- Top ring of a clamp's fixed disc pack, in a tilting rotary table. It spreads the screws' pull over the pack and is the seat for the piston's return springs.
- Casting around it: 150 mm bore.
- Screws: eight M5 with heads 8.5 mm wide and 5 mm high, 9 kN each, on a 140 mm circle, 4.5 degrees either side of 40, 140, 220 and 320 degrees.
- Below: a spacer that supports the ring outside radius 71 mm, and at each screw pair also on a lug 21 mm wide that reaches in to radius 66.4 mm.
- Springs: twelve, 7 mm wide, at radius 67 mm, pressing with up to 85 N each. At most four stand between two screw pairs.
- Piston: a 125 mm nose passes through the ring. When clamped, its flange comes down to 8.3 mm above the spacer.
- Surroundings: oil. Quantity: 600 a year.

The springs stand 4 mm inside the spacer's edge, so they try to twist the ring between its screw pairs. Four springs give 4 × 85 N × 4 mm = 1.4 N m, half of it toward each pair. A ring as thin as the discs would twist easily, so this one is 2.5 mm thick.

It can't be much thicker. With 5 mm screw heads on top, 2.5 mm leaves 8.3 − 7.5 = 0.8 mm below the clamped piston's flange. At 3.5 mm the heads would hit it.

The 126.4 mm bore clears the piston's nose by 0.7 mm all round and still supports the full width of each spring, which reaches in to radius 63.5 mm. The 149 mm outside fits the casting and carries the whole screw head, whose edge lies at radius 74.25 mm.

The ring is laser cut from hardened spring steel sheet. The screw heads and springs then bear on a hard face, and the sheet's own thickness needs no machining.

The model, in build123d:

```python
"""Stator ring."""

import math
from collections import namedtuple
from build123d import *

Holes = namedtuple("Holes", "plane points d depth kind sink", defaults=("drill", (0, 0)))


def polar(r, angles):
    return [(r * math.cos(math.radians(a)), r * math.sin(math.radians(a))) for a in angles]


def top(z):
    return Plane.XY.offset(z)


CLAMP_SEAT = 23
PACK_RING = 2.5
PACK_FROM = 28
STATOR_DISC = (149, 110)
STRAP_D = 140
LUGS = (40, 140, 220, 320)
STATOR_TAPS = Holes(top(CLAMP_SEAT), polar(STRAP_D / 2, [a + b for a in LUGS for b in (-4.5, 4.5)]), 5, 12.5, "tap")
STATOR_HOLES = Holes(top(PACK_FROM), STATOR_TAPS.points, 5.5, PACK_FROM - CLAMP_SEAT)


def punch(points, d):
    with Locations(*points):
        Circle(d / 2, mode=Mode.SUBTRACT)


def flat_ring(size, thickness, *holes):
    with BuildPart() as ring:
        with BuildSketch():
            Circle(size[0] / 2)
            for points, d in (([(0, 0)], size[1]), *holes):
                punch(points, d)
        extrude(amount=thickness)
    return ring.part


result = flat_ring((STATOR_DISC[0], 126.4), PACK_RING, (STATOR_HOLES.points, STATOR_HOLES.d))
```
